We need the first gear of a small servo's train, the one on the motor shaft. Measure heights from the motor's mounting face.

- Shaft: 2.00 mm in diameter, plain, its tip at 4.65 mm. The tail can be backed during assembly.
- It drives a titanium wheel of 49 teeth, module 0.3, 20 degrees, profile shift -0.4, on an axis 9.0 mm away. That wheel's face lies from 3.3 to 4.5 mm.
- It turns in a round chamber 4.94 mm across with its roof at 4.9 mm. The motor's boss ends at 1.2 mm.
- 10.3 mN·m at stall; 23,200 rpm unloaded, in grease.
- 20,000 a year; no adhesive.

The centre distance settles the teeth: 2 x 9.0 / 0.3 = 60, less 49, leaves 11. So few teeth would be undercut below a shift of about 0.35, so they get +0.4, which also matches the wheel's -0.4. The tips are 4.11 mm across and clear the chamber.

At stall the teeth carry only 10.3 / 1.65 = 6.2 N. Free-cutting brass is enough, and it turns, reams and hobs quickly.

The bore is 1.98 mm, a 0.02 mm press on the shaft. That stretches the brass by 1%, past its yield, so the pinion is pressed on once and not reused. Between bore and tooth roots there is 0.4 mm of wall. The length of 2.8 mm is more than the mesh needs, and the rest is grip on the shaft. With its end flush with the shaft's tip, it stays 0.25 mm below the roof.

CAD program (CadQuery, mm):

```python
"""Motor pinion. Its end toward the motor is at z = 0, which is 1.85 mm above the motor's mounting face."""

import math
import cadquery as cq

PRESSURE_ANGLE = 20
MODULE, TEETH, SHIFT = 0.3, 11, 0.4
BACKLASH = 0.02  # in mm, comes off the thickness of each tooth
TIP_RELIEF = 0.1  # off each blank's diameter, in modules
LIGHT_PRESS = 0.02
GEAR_CHAMFER, BORE_CHAMFER = 0.15, 0.1
MOTOR_SHAFT_D = 2
MOTOR_PINION_L, MOTOR_PINION_BORE = 2.8, MOTOR_SHAFT_D - LIGHT_PRESS


def polar(radius, angle):
    return radius * math.cos(angle), radius * math.sin(angle)


def toothed():
    """Involute outline with a tooth on +x, at full addendum, for a blank to trim."""
    pitch_r, alpha = MODULE * TEETH / 2, math.radians(PRESSURE_ANGLE)
    base_r, root_r = pitch_r * math.cos(alpha), pitch_r + MODULE * (SHIFT - 1.25)
    top_r = pitch_r + MODULE * (SHIFT + 1)
    thickness = MODULE * (math.pi / 2 + 2 * SHIFT * math.tan(alpha)) - BACKLASH

    def half_angle(r):
        phi = math.acos(min(base_r / r, 1))
        return thickness / 2 / pitch_r + math.tan(alpha) - alpha - math.tan(phi) + phi

    step = 2 * math.pi / TEETH
    radii = [base_r + (top_r - base_r) * (k / 4) ** 1.5 for k in range(5)]
    foot = half_angle(base_r)
    outline = cq.Workplane("XY").moveTo(*polar(root_r, -foot))
    for k in range(TEETH):
        mid = k * step
        rising = [polar(r, mid - half_angle(r)) for r in radii]
        falling = [polar(r, mid + half_angle(r)) for r in reversed(radii)]
        outline = (
            outline.lineTo(*rising[0])
            .spline(rising[1:], includeCurrent=True)
            .threePointArc(polar(top_r, mid), falling[0])
            .spline(falling[1:], includeCurrent=True)
            .lineTo(*polar(root_r, mid + foot))
            .threePointArc(polar(root_r, mid + step / 2), polar(root_r, mid + step - foot))
        )
    return outline.close()


def turned(points):
    """Round piece from its half section (radius, z)."""
    return cq.Workplane("XZ").polyline(points).close().revolve(360, (0, 0), (0, 1))


def bore_section(d, start, end, lead_in):
    """A through bore with a lead-in at each end."""
    r = d / 2
    return [(0, start), (r + lead_in, start), (r, start + lead_in), (r, end - lead_in), (r + lead_in, end), (0, end)]


length = MOTOR_PINION_L
r, c = MODULE * (TEETH + 2 + 2 * SHIFT - TIP_RELIEF) / 2, GEAR_CHAMFER
blank = [(0, 0), (r - c, 0), (r, c), (r, length - c), (r - c, length), (0, length)]

result = (
    turned(blank)
    .intersect(toothed().extrude(length))
    .cut(turned(bore_section(MOTOR_PINION_BORE, 0, length, BORE_CHAMFER)))
)
```
